- Fixed axle for a plastic roller that leads carrier tape up through a machine's table.
- Datum: front face of an upright steel partition, 5 mm thick, with a 5.5 mm hole on the spindle's axis. The partition can be reached from behind.
- Roller: 18 mm wide, 8 mm bore, turning freely. Its middle must stand 51.25 mm in front of the datum, within 0.3 mm, to line up with the tape.
- The roller must come off from the front without disturbing the spindle.
- Load: tape pull can reach 50 N. With the tape doubled back that is 100 N across the axis at the roller's middle.
- Slow, intermittent turning, no lubrication.
- 40 a year.

This is a cantilever, so it is thick where the moment is large and slim from the roller outward. The first 42.05 mm is 14 mm in diameter. Its shoulder places the roller, and the journal in front of it is 7.9 mm, 0.1 mm under the roller's bore.

At the partition the moment is 100 × 51.25 = 5,125 N mm. With the threaded hole taken out, the stress is about 19 MPa. At the shoulder, 920 N mm on the journal gives 19 MPa too.

An M5 thread, 10 mm deep, takes a screw from behind the partition. Prying over the 6.6 mm radius that the end chamfer leaves loads that screw with about 780 N, which an M5 holds easily.

A groove for a retaining clip lies 18.4 mm from the shoulder. The 18 mm roller then has 0.4 mm of end play and slides off once the clip is out. Everything is turned from stainless 304 bar, which needs no plating in the running fit.

The part in CadQuery (millimetres):

```python
"""Idler spindle: z = 0 is the shoulder behind the roller, z points to the front, and the partition's front face is at z = wall, -42.05."""

import cadquery as cq

CLIP_GROOVE = 0.75  # width for DIN 6799 rings of 4 and 6
SMALL_SHAFT = 8
PARTITION_Y = 27
TAPE_W = 12
HOLE_EDGE = 1.75
HOLE_ROW = 5.5
TAPE_BACK = HOLE_ROW + HOLE_EDGE  # from the pockets' line
LINE_Y = -25.5
REEL_GAP = 12.4
REEL_FLANGE = 3
REEL_W = REEL_GAP + 2 * REEL_FLANGE
REEL_Y = LINE_Y + TAPE_BACK - TAPE_W / 2 + REEL_W / 2  # the tape reels' back face, level with the spindle's shoulder
IDLER_GROOVE = 6
IDLER_POST_D = 14
IDLER_JOURNAL = SMALL_SHAFT - 0.1
IDLER_NOSE = REEL_W + 3
IDLER_TAP = 10

wall = REEL_Y - PARTITION_Y

groove = (
    cq.Workplane("XY", origin=(0, 0, REEL_W))
    .circle(IDLER_POST_D / 2)
    .circle(IDLER_GROOVE / 2)
    .extrude(CLIP_GROOVE)
)

spindle = (
    cq.Workplane("XY", origin=(0, 0, wall))
    .circle(IDLER_POST_D / 2)
    .extrude(-wall)
    .faces(">Z")
    .workplane()
    .circle(IDLER_JOURNAL / 2)
    .extrude(IDLER_NOSE)
    .cut(groove)
    .faces("<Z or >Z")
    .edges()
    .chamfer(0.4)
    .faces("<Z")
    .workplane()
    .hole(5, IDLER_TAP)
)

result = spindle
```
